This cross member joins the two ends of a rotary tiller's frame at the front, carries the hitch rails and holds a rubber stone flap; 400 are needed a year. Its ends meet two upright faces 1,512 mm apart. Its top face carries two rails, each 20 mm wide, with their inner faces 316.5 mm either side of the middle, and the deck sheet lies against its underside, 50 mm lower. On its front face, eight M6 screws at 205 mm pitch, centred on the middle and 20 mm below the top face, clamp the flap; nobody can reach behind them. In the worst case 4,500 N pushes up on one end of the machine, 478 mm outside the nearer rail, and this member should stand it alone, in mud and wet.

The worst load bends the beam with 4,500 N × 478 mm = 2,150 N·m at the rail. A 50 × 50 mm square tube with a 6 mm wall has a section modulus of about 12,500 mm³, so the stress is 172 MPa, inside the 235 MPa yield of mild steel S235. A closed tube also resists twisting, and its flat faces give the rails, deck and end pieces something to be welded to.

The wall does a second job. The flap's screws cannot have nuts inside a closed tube, so the eight holes are tapped straight into the front wall, where 6 mm gives six turns of M6 thread. They go through that wall only.

The tube is stock section, sawn square to 1,512 mm, drilled and tapped, then painted with the welded frame.

The model, in OpenSCAD:

```openscad
/*
Front beam, about the middle of the tube: x along it, -y to the front, z up.

The top face is at z = 25. BEAM_H, FLAP_TOP and FLAP_SCREW_H are heights from
the top of the frame, which is 6 mm above that face.
*/

$fn = 96;

WIDTH = 1524;
ANGLE_T = 6;
END = WIDTH / 2;
INSIDE = END - ANGLE_T;
BEAM = 50;
BEAM_WALL = 6;
BEAM_R = 9;
BEAM_H = -ANGLE_T - BEAM / 2;
FLAP_TOP = -10;
STRIP_H = 32;
FLAP_SCREWS = 8;
FLAP_PITCH = 205;
FLAP_X = [for (k = [0 : FLAP_SCREWS - 1]) (k - (FLAP_SCREWS - 1) / 2) * FLAP_PITCH];
FLAP_SCREW_H = FLAP_TOP - STRIP_H / 2;

eps = 0.01;

module rounded_square(size, r) {
    offset(r = r)
        square(size - 2 * r, center = true);
}

module beam() {
    rotate([90, 0, 90])
        linear_extrude(height = 2 * INSIDE, center = true)
            difference() {
                rounded_square(BEAM, BEAM_R);
                rounded_square(BEAM - 2 * BEAM_WALL, BEAM_R - BEAM_WALL);
            }
}

module screw_holes() {
    for (x = FLAP_X)
        translate([x, -BEAM / 2 - eps, FLAP_SCREW_H - BEAM_H])
            rotate([-90, 0, 0])
                cylinder(h = BEAM_WALL + 2 * eps, d = 6);
}

difference() {
    beam();
    screw_holes();
}
```
